Closing the rear of a servo motor, this shield carries the fixed bearing, a holding brake in front and an encoder behind. Datum is its face on the housing, plus being inward. The housing, 142 mm square with its corners relieved for the motor's M10 mounting bolts, has a 126 H7 bore, 8 mm deep, and M8 threads on 85 × 122 mm. The bearing (52 × 15) lies from −4.5 to +10.5 mm, under 130 N radial and 245 N rearward. The brake, 22 N m, seats at +17 on a 60 mm pilot with four diagonal M5 on 78 mm; its 9 mm socket passes through, 38.5 mm above the axis. The encoder's arm takes two M3, left and right, on 74 mm at −12. A sealed cover, bored 126 mm, starts at −18.2 with four diagonal M4 on 102 mm. Leads pass two grommets (16 mm hole, 1.5 mm wall), 18 mm either side and 42 mm up; an M4 earth terminal needs bare metal. 3,000 a year, coolant outside.

So many seats on two sides suit a die casting in A380, with the holes cored and the locating faces turned.

Bearing seat, brake pilot and front register share one axis, so armature and rotor run true to the housing. The bearing rests on a rear ledge, which takes the 245 N push directly; a circlip groove in front holds it the other way. The hub is 61 mm across, a 4.5 mm wall around the bearing.

The brake stands on four posts, tied to the hub by ribs. At 22 N m each screw sees 22 / 0.039 / 4 = 141 N. The floor is 3.5 mm thick and thins to 1.5 mm around the two grommet holes.

At the corners the body is cut down to ears 8 mm thick, so short M8 screws do and their heads stand free of the cover. Both registers are 7 mm long with O-ring grooves. The earth boss is faced after casting, for clean contact.

The model, in CadQuery:

```python
"""Rear shield."""

import math
import cadquery as cq

FRAME = 142
LAND = 49.5  # half width of each flat side
RELIEF_R = 8  # root of the corner reliefs, which clear M10 bolt heads
EDGE_R = 1.5
SCREW_ACROSS, SCREW_UP = 42.5, 61  # M8 shield screws
SCREW_PLACES = [(i * SCREW_ACROSS, j * SCREW_UP) for i, j in ((1, 1), (-1, 1), (-1, -1), (1, -1))]
M8_CLEAR = 9
M5_CLEAR = 5.5
STOCK = 0.5  # on the machined faces of the die castings
WALL = 3.5  # of the die castings
CORING_WALL, CORING_ACROSS = 2.6, 31.5  # pockets in the shields
OUTER_DRAFT, INNER_DRAFT = 1.5, 2.5
CAST_R = 0.8  # root of ribs and bosses
TOOL_R = 0.5  # root of turned shoulders
EDGE_BREAK = 0.4
REGISTER_D, REGISTER_PLAY, COVER_PLAY, REGISTER_L = 126, 0.02, 0.08, 7
LEAD_IN, LEAD_IN_L = 0.6, 1.2
O_RING_BORE = 123
O_GROOVE_AT, O_GROOVE_W = 2, 2.7
FLANGE_T = 12
RIB_W = 3
RIB_R = 1.5
BORE_CLIP_T, BORE_CLIP_SLOT, BORE_CLIP_DEEP = 2, 2.15, 1.5  # DIN 472
HOUSING_L = 303
HOUSING_END_X = -FLANGE_T - HOUSING_L
M3_THREAD_L = 6.5
REAR_L, EAR_T = 18, 8
EAR_POCKET = [(x, y, 4) for x, y in ((34.5, 80), (34.5, 57), (44.5, 49), (80, 49), (80, 80))]
REAR_BEARING = (25, 52, 15)
REAR_HUB_D, REAR_HUB_FRONT, REAR_HUB_BACK, REAR_LIP_D = 61, 17, 8, 45
PILOT_D, PILOT_PLAY, PILOT_L = 60, 0.05, 2  # centres the brake
REAR_NOSE = REAR_HUB_FRONT + PILOT_L
REAR_CLIP_EDGE = 6
BORE_SHIM = (42, 52, 0.5)
REAR_ROOM_D = 116
REAR_FLOOR = REGISTER_L - WALL
EAR_CORE_D = 3.8
EAR_CORES = [(i * x, j * y) for x, y in ((44, 50), (35.5, 56.5)) for i in (1, -1) for j in (1, -1)]
REAR_BEARING_X = HOUSING_END_X + REAR_NOSE - REAR_CLIP_EDGE - BORE_CLIP_T - BORE_SHIM[2]
REAR_BEARING_END_X = REAR_BEARING_X - REAR_BEARING[2]
POST_D, BOSS_D, ARM_BOSS_D = 10, 9, 7
WINDOW_ACROSS, WINDOW_UP, GROMMET_ROOM = 18, 42, 22  # two windows that pass the plugs and the earth terminal
GROMMET_HOLE = 16
GROMMET_T = 1.5
EARTH_PLACE, EARTH_CORE_D = (44, 13), 5.5  # under the cover
BOSS_CORE_D, ARM_CORE_D, M4_CORE_D = 7.5, 4.2, 3
M4_THREAD_L = 9
COVER_CIRCLE = 102
BRAKE_CIRCLE = 78
BRAKE_SOCKET_PLACE = (0, 38.5)
BRAKE_SOCKET_HOLE = 10.5
ENCODER_X = HOUSING_END_X - 12
ARM_CIRCLE = 74


def tan(angle):
    return math.tan(math.radians(angle))


def turn(point, angle):
    """A corner (x, y, radius) turned about the origin."""
    c, s = math.cos(math.radians(angle)), math.sin(math.radians(angle))
    return (point[0] * c - point[1] * s, point[0] * s + point[1] * c, *point[2:])


def polar(radius, angle):
    return turn((radius, 0), angle)


def blend(before, corner, after, radius):
    """Start, middle and end of the arc that rounds a corner."""
    a, b = (before - corner).normalized(), (after - corner).normalized()
    half = a.getAngle(b) / 2
    reach = radius / math.tan(half)
    return corner + a * reach, corner + (a + b).normalized() * (radius * (1 / math.sin(half) - 1)), corner + b * reach


def outline(corners, plane="XY", z=0):
    """A closed wire through corners (x, y), or (x, y, radius) where they are rounded."""
    points = [cq.Vector(c[0], c[1]) for c in corners]
    arcs = [blend(points[k - 1], points[k], points[(k + 1) % len(points)], c[2]) if len(c) > 2 else (points[k],) for k, c in enumerate(corners)]
    start = arcs[-1][-1]
    wire = cq.Workplane(plane, origin=(0, 0, z)).moveTo(start.x, start.y)
    for first, *rest in arcs:
        wire = wire.lineTo(first.x, first.y)
        if rest:
            wire = wire.threePointArc(*[(p.x, p.y) for p in rest])
    return wire.close()


def section(corners):
    """Half of a round piece's section, in (r, z)."""
    return outline(corners, "XZ")


def drafted(profile, depth, draft):
    """A profile carried downward, narrowing with the draft."""
    top = profile.val()
    bottom = top.offset2D(-depth * tan(draft), "intersection")[0].moved(cq.Location((0, 0, -depth)))
    return cq.Workplane(obj=cq.Solid.makeLoft([top, bottom], True))


def placed(piece, places):
    """Copies of a piece at places (x, y)."""
    return cq.Workplane("XY").pushPoints(places).eachpoint(lambda loc: piece.val().moved(loc))


def roots(body, piece):
    """The edges where a piece, just joined to a body or cut from it, meets the rest."""
    faces = cq.Compound.makeCompound(piece.faces().vals())
    edges = cq.Compound.makeCompound(piece.edges().vals())

    def is_root(edge):
        middle = cq.Vertex.makeVertex(*edge.positionAt(0.5).toTuple())
        return middle.distance(faces) < 1e-3 < middle.distance(edges)

    return body.edges().filter(is_root)


def register(face, way, play=REGISTER_PLAY):
    """(r, z) of a register with its O-ring groove, from the face that it stands on to past its lead-in."""
    r = (REGISTER_D - play) / 2
    steps = [(r, O_GROOVE_AT), (O_RING_BORE / 2, O_GROOVE_AT), (O_RING_BORE / 2, O_GROOVE_AT + O_GROOVE_W), (r, O_GROOVE_AT + O_GROOVE_W),
             (r, REGISTER_L - LEAD_IN_L), (r - 2 * LEAD_IN, REGISTER_L + LEAD_IN_L)]
    return [(r, face, TOOL_R), *[(x, face + way * z) for x, z in steps]]


def frame_corners():
    """The square with its four relieved corners."""
    side = FRAME / 2
    quarter = [(side, LAND, EDGE_R), (LAND, LAND, RELIEF_R), (LAND, side, EDGE_R)]
    return [turn(c, 90 * k) for k in range(4) for c in quarter]


def cored(d, top, bottom):
    """(r, z) of the wall of a core that is d across at top and tapers toward bottom."""
    return [(d / 2, top), (d / 2 - abs(top - bottom) * tan(INNER_DRAFT), bottom)]


def core_pin(d, top, bottom, tip=()):
    """A round core that is d across at top; tip rounds its end."""
    wall = cored(d, top, bottom)
    return section([(0, top), wall[0], (*wall[1], *tip), (0, bottom)]).revolve()


def coring(depth):
    """Pockets in the face of a shield, from z = 0 downward. They keep inside the housing's outline, which covers them."""
    r, side = REGISTER_D / 2 + 1.4, FRAME / 2 - CORING_WALL
    pockets = cq.Workplane("XY")
    for half, angle in ((LAND - RIB_W, 0), (CORING_ACROSS, 90)):
        x = math.sqrt(r**2 - half**2)
        profile = (
            cq.Workplane("XY")
            .moveTo(x, -half)
            .lineTo(side, -half)
            .lineTo(side, half)
            .lineTo(x, half)
            .threePointArc((r, 0), (x, -half))
            .close()
            .offset2D(-RIB_R)
            .offset2D(RIB_R)
        )
        pocket = drafted(profile, depth, INNER_DRAFT).faces("<Z").edges().fillet(CAST_R)
        for a in (angle, angle + 180):
            pockets = pockets.add(pocket.rotate((0, 0, 0), (0, 0, 1), a))
    return pockets


DIAGONALS = (45, 135, 225, 315)
ARM_ANGLES = (0, 180)
REAR_END = -REAR_L - REGISTER_L
ARM_SEAT = ENCODER_X - HOUSING_END_X
REAR_SEAT_END = REAR_BEARING_END_X - HOUSING_END_X
WINDOW_PLACES = [(side * WINDOW_ACROSS, WINDOW_UP) for side in (1, -1)]
COVER_PLACES, BRAKE_PLACES = ([polar(d / 2, a) for a in DIAGONALS] for d in (COVER_CIRCLE, BRAKE_CIRCLE))
ARM_PLACES = [polar(ARM_CIRCLE / 2, a) for a in ARM_ANGLES]
PILOT_R = (PILOT_D - PILOT_PLAY) / 2
BRAKE_PILOT = [(PILOT_R - EDGE_BREAK, REAR_NOSE), (PILOT_R, REAR_NOSE - EDGE_BREAK), (PILOT_R, REAR_HUB_FRONT, TOOL_R)]


def boss(d, top, foot):
    """A drafted boss, d across at its top."""
    return section([(0, top), (d / 2, top), (d / 2 + abs(top - foot) * tan(OUTER_DRAFT), foot), (0, foot)]).revolve()


def ribs(inner, outer, top, foot, angles):
    """Drafted radial ribs between two radii."""
    profile = cq.Workplane("XY", origin=(0, 0, foot)).rect(outer - inner, RIB_W + abs(top - foot) * tan(OUTER_DRAFT))
    if top > foot:
        rib = profile.extrude(top - foot, taper=OUTER_DRAFT)
    else:
        rib = drafted(profile, foot - top, OUTER_DRAFT)
    return (
        cq.Workplane("XY")
        .polarArray((inner + outer) / 2, angles[0], 360, len(angles))
        .eachpoint(lambda loc: rib.val().moved(loc))
    )


def rear_room():
    """The room behind the rear shield's floor, around its ribs and bosses."""
    hub, end = REAR_HUB_D / 2, REAR_END - STOCK
    lean = (REAR_FLOOR - end) * tan(OUTER_DRAFT)
    room = section([(0, end), (REAR_ROOM_D / 2 + lean, end), (REAR_ROOM_D / 2, REAR_FLOOR, RIB_R), (hub + 0.5, REAR_FLOOR, RIB_R), (hub, -REAR_HUB_BACK, 1), (0, -REAR_HUB_BACK)]).revolve()
    room_ribs = ribs(COVER_CIRCLE / 2, REGISTER_D / 2 + STOCK, -REAR_L, REAR_FLOOR + 1, DIAGONALS)
    room = roots(room.cut(room_ribs), room_ribs).fillet(CAST_R)
    for places, d, top in ((COVER_PLACES, BOSS_D, end - 1), ([EARTH_PLACE], BOSS_D, ARM_SEAT - STOCK), (ARM_PLACES, ARM_BOSS_D, ARM_SEAT - STOCK)):
        bosses = placed(boss(d, top, REAR_FLOOR + 1), places)
        room = roots(room.cut(bosses), bosses).filter(lambda e: e.Center().z > REAR_END).fillet(CAST_R)
    return room


def rear_casting():
    """The rear shield as it leaves the die, which parts at the face toward the housing."""
    seat, hub, end = REGISTER_D / 2 + STOCK, REAR_HUB_D / 2, REAR_END - STOCK
    face, nose, posts = -REAR_L - STOCK, REAR_NOSE + STOCK, REAR_HUB_FRONT + STOCK

    casting = drafted(outline(frame_corners(), z=STOCK), STOCK - face, 1)
    pocket = outline(EAR_POCKET, z=face).extrude(-face - EAR_T, taper=OUTER_DRAFT).faces(">Z").edges().fillet(CAST_R)
    casting = casting.cut(pocket.mirror("YZ", union=True).mirror("XZ", union=True))
    casting = casting.union(section([(0, face + 1), (seat + 1, face + 1), (seat + 1, face), (seat + 0.3, face, TOOL_R), (seat, end), (0, end)]).revolve())
    casting = casting.union(section([(0, 0), (seat + 0.8, 0), (seat + 0.8, STOCK), (seat + 0.3, STOCK, TOOL_R), (seat, REGISTER_L), (hub + 0.5, REGISTER_L, RIB_R), (hub, nose), (0, nose)]).revolve())

    hub_ribs = ribs(hub - 2, BRAKE_CIRCLE / 2, REAR_HUB_FRONT - 3, REGISTER_L - 1, DIAGONALS)
    casting = roots(casting.union(hub_ribs), hub_ribs).fillet(CAST_R)
    brake_posts = placed(boss(POST_D, posts, REGISTER_L - 1), BRAKE_PLACES)
    casting = roots(casting.union(brake_posts), brake_posts).fillet(CAST_R)

    casting = casting.cut(rear_room())
    casting = casting.cut(coring(REAR_L + STOCK - WALL).translate((0, 0, STOCK)))
    ledge = REAR_SEAT_END + STOCK
    bore = [(REAR_BEARING[1] / 2 - 0.3, nose), (REAR_BEARING[1] / 2 - 0.9, ledge, 0.8), *cored(REAR_LIP_D - 0.8, ledge, -REAR_HUB_BACK)]
    casting = casting.cut(section([(0, nose), *bore, (0, -REAR_HUB_BACK)]).revolve())
    for places, core in ((SCREW_PLACES, core_pin(M8_CLEAR - 0.5, STOCK, -EAR_T)), (BRAKE_PLACES, core_pin(M5_CLEAR - 0.4, posts, REAR_FLOOR)),
                         (WINDOW_PLACES, core_pin(GROMMET_ROOM, REGISTER_L, REAR_FLOOR + GROMMET_T, [TOOL_R])), (WINDOW_PLACES, core_pin(GROMMET_HOLE + 0.15, REAR_FLOOR + GROMMET_T, REAR_FLOOR)),
                         ([BRAKE_SOCKET_PLACE], core_pin(BRAKE_SOCKET_HOLE, REGISTER_L, REAR_FLOOR)),
                         ([EARTH_PLACE], core_pin(EARTH_CORE_D, REGISTER_L, ARM_SEAT + M4_THREAD_L)), ([EARTH_PLACE], core_pin(M4_CORE_D, ARM_SEAT - STOCK, ARM_SEAT + M4_THREAD_L)),
                         (COVER_PLACES, core_pin(BOSS_CORE_D, REGISTER_L, REAR_END + M4_THREAD_L, [TOOL_R])), (COVER_PLACES, core_pin(M4_CORE_D, end, REAR_END + M4_THREAD_L)),
                         (ARM_PLACES, core_pin(ARM_CORE_D, REGISTER_L, ARM_SEAT + M3_THREAD_L)), (EAR_CORES, core_pin(EAR_CORE_D, STOCK, WALL - EAR_T - 1, [1]))):
        casting = casting.cut(placed(core, places))
    return casting


r, front, back = REAR_BEARING[1] / 2, register(0, 1), register(-REAR_L, -1, COVER_PLAY)
groove = REAR_NOSE - REAR_CLIP_EDGE
inside = COVER_CIRCLE / 2 - BOSS_D
turned = [(r + LEAD_IN, REAR_NOSE), *BRAKE_PILOT, (front[-1][0], REAR_HUB_FRONT), *front[::-1], (FRAME, 0), (FRAME, -REAR_L),
          *back[:-1], (back[-2][0] - LEAD_IN, REAR_END), (inside, REAR_END), (inside, ARM_SEAT), (REAR_LIP_D / 2, ARM_SEAT), (REAR_LIP_D / 2, REAR_SEAT_END), (r, REAR_SEAT_END, TOOL_R),
          (r, groove - BORE_CLIP_SLOT), (r + BORE_CLIP_DEEP, groove - BORE_CLIP_SLOT), (r + BORE_CLIP_DEEP, groove), (r, groove), (r, REAR_NOSE - LEAD_IN_L)]
shield = (
    rear_casting()
    .intersect(section(turned).revolve())
    .copyWorkplane(cq.Workplane("XY"))
    .pushPoints(SCREW_PLACES)
    .hole(M8_CLEAR, EAR_T + 1)
    .copyWorkplane(cq.Workplane("XY", origin=(0, 0, REAR_HUB_FRONT)))
    .pushPoints(BRAKE_PLACES)
    .hole(M5_CLEAR, REAR_HUB_FRONT - REAR_FLOOR + 1)
    .copyWorkplane(cq.Workplane("XY", origin=(*EARTH_PLACE, ARM_SEAT)))
    .circle(BOSS_D / 2 + 1)
    .cutBlind(-2 * STOCK)  # bare seat of the earth terminal
)
for places, seat, d, depth in (
    ([EARTH_PLACE], ARM_SEAT, 4, M4_THREAD_L + 1),  # M4, through
    (COVER_PLACES, REAR_END, 4, M4_THREAD_L + 1),
    (ARM_PLACES, ARM_SEAT, 3, M3_THREAD_L + 1),  # M3, through
):
    shield = shield.cut(cq.Workplane("XY", origin=(0, 0, seat)).pushPoints(places).circle(d / 2).extrude(depth))

result = shield
```
